Each pot of a tool magazine has a tail with a steel pin. A sliding block grips the tail and moves 100 mm to swing the pot through 90°. Between swings, the tails of all pots pass through the same block as the disc turns. Design the roller on the pin.

Distances are along the pin from the point that the block guides.

- Block: a greased, hardened groove 36.3 mm wide. The pin leans 45° to the block's travel at one end of the swing, stands square to it midway, and leans 45° the other way at the end.
- At mid swing, the groove's floor is 20.3 mm beyond the guided point, and its mouth 23.7 mm short of it.
- Pin: Ø11.95, ending 13 mm beyond the point. A circlip groove begins at 9 mm, with a 12 x 18 x 1 mm shim before it.
- Pot: its face is 28 mm short of the point.
- Load: up to 3.5 kN from the air cylinder at 7 bar.
- Coolant mist, fine chips.
- 7,200 a year.

The pin's angle to the groove changes by 90° in each swing, so a cylinder would jam or rattle. A ball keeps the same width at every angle: Ø36 in a 36.3 mm groove.

The ball is cut flat 14 mm beyond its centre. At the 45° ends of the swing it touches the groove 18 x cos 45° = 12.7 mm along the pin, so the contact stays on the round part, and the flat stays clear of the groove's floor. A recess of Ø19.5 in that flat takes shim and circlip.

Toward the pot, the ball runs on into a Ø16 neck. This lengthens the bore to 35.7 mm, which steadies the roller on its pin, and the neck's end meets the pot's face with 0.2 mm of play. The Ø12 bore leaves 0.05 mm on the pin.

A ball in a groove touches at almost a point. At 3.5 kN the pressure is near 3 GPa, which would flatten soft steel, so the C45 is hardened and its bore ground afterwards. All surfaces are round about one axis, which suits turning from bar at 7,200 a year.

The part in build123d (millimetres):

```python
"""Tail roller."""

from functools import cache
from build123d import *

CUT = Mode.SUBTRACT
TAIL_BALL = 36
TAIL_NECK = 28
TAIL_PIN_D = 12
TAIL_END = 14
TAIL_SHIM = (12, 18, 1)
TAIL_CIRCLIP_Z = 9
CIRCLIP_ROOM = 19.5


def panel(u, v, radius=0, mode=Mode.ADD):
    with Locations((sum(u) / 2, sum(v) / 2)):
        if radius:
            RectangleRounded(u[1] - u[0], v[1] - v[0], radius, mode=mode)
        else:
            Rectangle(u[1] - u[0], v[1] - v[0], mode=mode)


@cache
def make_tail_roller():
    bore = TAIL_PIN_D / 2
    with BuildPart() as roller:
        with BuildSketch(Plane.XZ):
            Circle(TAIL_BALL / 2)
            panel((0, bore + 2), (0.2 - TAIL_NECK, 0))
            panel((bore, TAIL_BALL), (-TAIL_NECK, TAIL_END), mode=Mode.INTERSECT)
            panel((0, CIRCLIP_ROOM / 2), (TAIL_CIRCLIP_Z - TAIL_SHIM[2] - 0.1, TAIL_BALL), 0.6, CUT)
            fillet(vertices().sort_by_distance((bore + 2, -TAIL_END, 0))[0], 3)
        revolve(axis=Axis.Z)
    return roller.part


result = make_tail_roller()
```
